Can you draw the rear wall of the wash pumps' case? It goes between two side walls 147 mm apart, with 301 mm from floor to roof. Both side walls have 3.4 mm holes at heights 40, 154 and 268 above the case's underside, on a line 11 mm in front of your wall's inner face. The wall must come out to the rear with its wiring still on it.

It carries these:
- a snap-in mains inlet for a 27.5 x 47.5 mm opening in 1.5 mm sheet
- a 9-pin D-sub socket, screws 25 mm apart
- an M12 panel socket for the stop link
- an M4 earth stud
- a 120 x 66 mm circuit board, with M3 holes on a 112 x 58 mm pattern

A fan sits low on the right wall, and its air has to pass through here. 200 a year, near wet work.

The wall is a shallow tray: a 146.4 mm wide face with an 18 mm flange bent forward at each side. Three clinch nuts in each flange, 11 mm from the face, meet the side walls' holes, so the screws go in from outside. At 298 mm high it leaves about 1.5 mm at floor and roof. At the sides it leaves 0.6 mm in all, for the coats on both flanges and both side walls. They are about 0.08 mm each, and would make a full 147 mm tray some 0.3 mm too wide to slide out. This one has about 0.3 mm to spare when coated.

It is laser-cut from 1.5 mm DC01, the thickness the inlet's catches want, then bent and powder coated. Round the earth stud, a 10 mm circle of the inner face is masked from the coat, so that the earth lug lies on bare steel.

Mains and sockets sit low. The inlet is on the left at 45 mm, with the earth stud beside it; the D-sub and the stop link are on the right. The board is above them, centred at 200 mm on four press-in standoffs.

The fan is low, so the vents are high: fifteen slots of 30 x 3.2 mm between 250 and 286 mm, about 14 cm² in all. The air crosses the case and passes the board on its way.

With nothing over the slots, water that runs off the roof and down this wall could get in, 17 mm above the board and straight above the mains inlet. So the wall has a drip strip of the same sheet on its outer face, centred over the slots, 120 mm long and standing out 10 mm. It is welded on before the coat, with an unbroken seam along its top, so that no water creeps down behind it. A level strip would drip on the mains plug below. So its front edge is turned up to stand 5 mm above its floor, and it falls from 295 mm at the inlet's end to 290 mm at the other, where the water runs off about 9 mm beyond the D-sub.

CAD program (build123d, mm):

```python
"""Pump back. Carries the inlet, the serial and stop sockets and the switching board"""

from build123d import *

UP = (0, 0, 1)
FRONT = (0, -1, 0)
REAR = (0, 1, 0)
RIGHT = (1, 0, 0)
CUT = Mode.SUBTRACT


def grid(us, vs):
    return [(u, v) for u in us for v in vs]


def corners(du, dv, u=0, v=0):
    return grid((u - du, u + du), (v - dv, v + dv))


def around(centres, pattern):
    return [(u + a, v + b) for u, v in centres for a, b in pattern]


def row(count, pitch, middle=0):
    return [middle + pitch * (k - (count - 1) / 2) for k in range(count)]


def at_x(x, points):
    return [(x, u, v) for u, v in points]


def at_y(y, points):
    return [(u, y, v) for u, v in points]


SHEET, BEND_R = 1.5, 1.5  # the sheet's thickness and its inner bend radius
CLINCH_HOLE = 4.2
STUD_HOLE = 4
FLANGE_L, FLANGE_SCREW = 18, 11
SWITCHER = (120, 66)
BOARD_INSET = 4
INLET_CUT, DSUB_CUT = (27.5, 47.5), (18.6, 10)  # IEC 60320 C14 module, DE-9
DSUB_SCREWS = [(-12.5, 0), (12.5, 0)]
GLAND_HOLE = 12.2
PUMP_HALF = 75
PUMP_H = 304
PUMP_INNER = PUMP_HALF - SHEET
END_HALF = PUMP_INNER - 0.3  # room for the coats on the flanges and the side walls
CASE_SCREW_ZS = (40, 154, 268)
PUMP_BOARD = (0, 200)
PUMP_INLET = (-40, 45)
PUMP_EARTH = (-5, 30)
PUMP_DSUB = (35, 45)
PUMP_LINK = (20, 75)
DRIP_HALF, DRIP_OUT, DRIP_LIP, DRIP_ZS = 60, 10, 6.5, (295, 290)  # its underside falls away from the inlet


def facing(points, out):
    """Places whose z axis points along out."""
    return [Plane(origin=p, x_dir=REAR if out[0] else RIGHT, z_dir=out).location for p in points]


def outline(points, radius=0):
    """A polygon with its corners rounded."""
    with BuildSketch() as sketch:
        Polygon(*points, align=None)
        if radius:
            fillet(sketch.vertices(), radius)
    return sketch.sketch


def pad(us, vs, radius=0):
    """A rectangle between two pairs of limits."""
    return outline([(min(us), min(vs)), (max(us), min(vs)), (max(us), max(vs)), (min(us), max(vs))], radius)


def centred(width, height, radius=0, at=(0, 0)):
    return pad((at[0] - width / 2, at[0] + width / 2), (at[1] - height / 2, at[1] + height / 2), radius)


def along_y(sketch, y0, y1, mode=Mode.ADD):
    """Extrudes a sketch drawn in x and z."""
    extrude(Plane.XZ.offset(-y0) * sketch, amount=y1 - y0, dir=REAR, mode=mode)


def along_z(sketch, z0, z1, mode=Mode.ADD):
    extrude(Plane.XY.offset(z0) * sketch, amount=z1 - z0, dir=UP, mode=mode)


def holes(points, out, d, depth):
    """Plain holes into the face that looks along out."""
    with Locations(*facing(points, out)):
        Cylinder(d / 2, depth, align=(Align.CENTER, Align.CENTER, Align.MAX), mode=CUT)


def bent_section(line, t=SHEET, r=BEND_R):
    """The section of a bent sheet: line is one face with sharp corners, and the metal lies to its left."""
    near = [Vector(*p) for p in line]
    ways = [(b - a).normalized() for a, b in zip(near, near[1:])]
    sides = [Vector(-w.Y, w.X) for w in ways]
    far = [p + (a + b) * t / (1 + a.dot(b)) for p, a, b in zip(near, sides[:1] + sides, sides + sides[-1:])]
    with BuildSketch() as sketch:
        Polygon(*near, *far[::-1], align=None)
        for k in range(1, len(near) - 1):
            inner, outer = (far[k], near[k]) if ways[k - 1].cross(ways[k]).Z > 0 else (near[k], far[k])
            fillet(sketch.vertices().sort_by_distance(outer)[0], r + t)
            fillet(sketch.vertices().sort_by_distance(inner)[0], r)
    return sketch.sketch


def board_holes(size, at=(0, 0)):
    return corners(size[0] / 2 - BOARD_INSET, size[1] / 2 - BOARD_INSET, *at)


def service_cutouts(inlet, dsub, boards, y, t):
    """A rear panel's openings: mains inlet, serial socket and the boards' standoffs."""
    along_y(centred(*INLET_CUT, 1, inlet), y, y + t, CUT)
    along_y(centred(*DSUB_CUT, 2, dsub), y, y + t, CUT)
    holes(at_y(y, around([dsub], DSUB_SCREWS)), FRONT, 3.1, t)
    holes(at_y(y, boards), FRONT, CLINCH_HOLE, t)


def vent_slots(centres, y, t):
    with Locations(*facing(at_y(y + t, centres), REAR)):
        with Locations((0, 0, -t)):
            add(extrude(centred(30, 3.2, 1.5), t, mode=Mode.PRIVATE), mode=CUT)


def pump_end(way):
    """A tray that closes one end of the case; its flanges point along way, from its inner face at y = 0."""
    line = [(-END_HALF, way * FLANGE_L), (-END_HALF, -way * SHEET), (END_HALF, -way * SHEET), (END_HALF, way * FLANGE_L)]
    along_z(bent_section(line[::way]), 3, PUMP_H - 3)
    for side in (-1, 1):
        holes(at_x(side * END_HALF, grid((way * FLANGE_SCREW,), CASE_SCREW_ZS)), (side, 0, 0), CLINCH_HOLE, SHEET)


def drip_strip():
    """Welded to the outer face over the vents; its front edge is turned up, and the water runs off at its lower end."""
    fall = Plane(origin=(-DRIP_HALF, SHEET, DRIP_ZS[0]), x_dir=REAR, z_dir=(2 * DRIP_HALF, 0, DRIP_ZS[1] - DRIP_ZS[0]))
    extrude(fall * bent_section([(0, 0), (DRIP_OUT, 0), (DRIP_OUT, DRIP_LIP)]), amount=2 * DRIP_HALF, dir=fall.z_dir)


with BuildPart() as back:
    pump_end(-1)
    service_cutouts(PUMP_INLET, PUMP_DSUB, board_holes(SWITCHER, PUMP_BOARD), 0, SHEET)
    holes(at_y(0, [PUMP_EARTH]), FRONT, STUD_HOLE, SHEET)
    holes(at_y(0, [PUMP_LINK]), FRONT, GLAND_HOLE, SHEET)
    vent_slots(grid(row(3, 38), row(5, 8, 268)), 0, SHEET)
    drip_strip()

result = back.part
```
